A hospital robot has two columns of lockers, 64 mm apart. Each column's inner side wall is this part; the second wall is the same piece turned half round about the vertical. 300 a year.

Datum: centre of the face toward the locker. x points into the gap, y along the depth, z up.

- It fills 439 mm between face frame and back sheet, and 844.5 mm between floor plate and ceiling. It is joined to all four.
- Floor and ceiling offer M4 screws at x = 11, y = ±160.
- Cables fill the middle of the gap, so it may reach x = 22.
- Lock cases, 96 high, stand just behind the face frame from x = 8 to 30, centred at z = −212.25 and 206.75.
- Their mounting plates need M3 threads at x = 13, 63 mm above and below each lock's centre.
- 2 mm lamp leads cross at y = 0, z = −23.25 and 395.75.
- Load: half of two 15 kg boxes. Disinfectant daily.

The load is small, about 150 N per wall, but the face is wiped daily and must be welded to thin neighbours. Stainless 304 of 1 mm does both. It is cut by laser and folded on the brake.

All four edges have 20 mm flanges that point into the gap. They leave the locker's face smooth, stiffen the sheet, and give the surfaces for spot welds at front and back and for screws at top and bottom. 20 mm keeps them clear of the cables. The corners are relieved, so the flanges fold without touching.

The lock cases would hit the upright flange. It is cut back to 7 mm there over a height of 100, which leaves 1 mm beside the case.

Since the second wall is turned half round, its other upright flange comes to the front. Both flanges therefore carry the same notches and M3 holes, and one piece serves both columns.

Sheet of 1 mm holds no useful thread, so the holes are 5.4 and 4.2 mm for hardened clinch nuts. The lamp leads get 5 mm holes for grommets.

CAD program (CadQuery, mm):

```python
"""Divider wall."""

import cadquery as cq

BOTH = (-1, 1)

CLINCH_HOLE = {3: 4.2, 4: 5.4}
SKIN_T = 1.5
BRACKET_T = 2
PLATE_T = 5
SHELL_Z0 = 350
SHELL_Z1 = 1206
DOOR_ZS = (568, 987)
SHELL_PLAY = 1.5  # the shells hang from the ceiling, and their lower flanges pass so far under the floor
FLOOR_Z = SHELL_Z0 + SKIN_T + SHELL_PLAY
FLOOR_TOP, CEILING_TOP = FLOOR_Z + PLATE_T, SHELL_Z1 - SKIN_T
CEILING_Z = CEILING_TOP - BRACKET_T
LOCKER_X0 = 32
LOCKER_H = 386
FACE_Y = -213
BACK_Y = 228
WALL_T = 1
WALL_FLANGE = 20
FRAME_T = 2
GROMMET_D = 5
LOCKER_D = BACK_Y - FACE_Y - FRAME_T
WALL_H = CEILING_Z - FLOOR_TOP
WALL_Z = FLOOR_TOP + WALL_H / 2
WALL_SCREW_X, WALL_SCREW_Y = 11, 160
LOCK = (22, 40, 96)
LOCK_PLATE_SCREW_X, LOCK_PLATE_SCREW_Z = 19, 63
LAMP = (200, 14, 8)


def flange(plane, length, t, width):
    """A flange with its bend. The plane's origin is on the outer corner; the sheet runs back from it along x."""
    return (
        cq.Workplane(plane)
        .moveTo(0, width)
        .lineTo(0, 2 * t)
        .tangentArcPoint((2 * t, 0), relative=False)
        .lineTo(3 * t, 0)
        .lineTo(3 * t, t)
        .lineTo(2 * t, t)
        .tangentArcPoint((t, 2 * t), relative=False)
        .lineTo(t, width)
        .close()
        .extrude(length / 2, both=True)
    )


LAMP_ZS = [z + LOCKER_H / 2 - LAMP[2] / 2 for z in DOOR_ZS]


def make_end_wall():
    """The locker's face is x = 0, and the flanges point away from it."""
    relief = 2.5 * WALL_T
    length, width = LOCKER_D - 2 * relief, WALL_H - 2 * relief
    wall = cq.Workplane("YZ").rect(length, width).extrude(WALL_T)
    for i in BOTH:
        upright = cq.Plane(origin=(0, i * LOCKER_D / 2, 0), xDir=(0, -i, 0), normal=(0, 0, i))
        level = cq.Plane(origin=(0, 0, i * WALL_H / 2), xDir=(0, 0, -i), normal=(0, -i, 0))
        wall = wall.union(flange(upright, width, WALL_T, WALL_FLANGE))
        wall = wall.union(flange(level, length, WALL_T, WALL_FLANGE))
    nuts = (
        cq.Workplane("XY")
        .pushPoints([(WALL_SCREW_X, j * WALL_SCREW_Y) for j in BOTH])
        .circle(CLINCH_HOLE[4] / 2)
        .extrude(WALL_H, both=True)
    )
    return wall.cut(nuts)


lock_openings = (
    cq.Workplane("XZ")
    .pushPoints([(WALL_FLANGE, z - WALL_Z) for z in DOOR_ZS])
    .rect(2 * (WALL_FLANGE - 7), LOCK[2] + 4)
    .extrude(LOCKER_D, both=True)
)
lamp_holes = (
    cq.Workplane("YZ")
    .pushPoints([(0, z - WALL_Z) for z in LAMP_ZS])
    .circle(GROMMET_D / 2)
    .extrude(2 * WALL_T, both=True)
)
lock_nuts = (
    cq.Workplane("XZ")
    .pushPoints([(LOCKER_X0 - LOCK_PLATE_SCREW_X, z + k * LOCK_PLATE_SCREW_Z - WALL_Z) for z in DOOR_ZS for k in BOTH])
    .circle(CLINCH_HOLE[3] / 2)
    .extrude(LOCKER_D, both=True)
)

result = make_end_wall().cut(lock_openings).cut(lamp_holes).cut(lock_nuts)
```
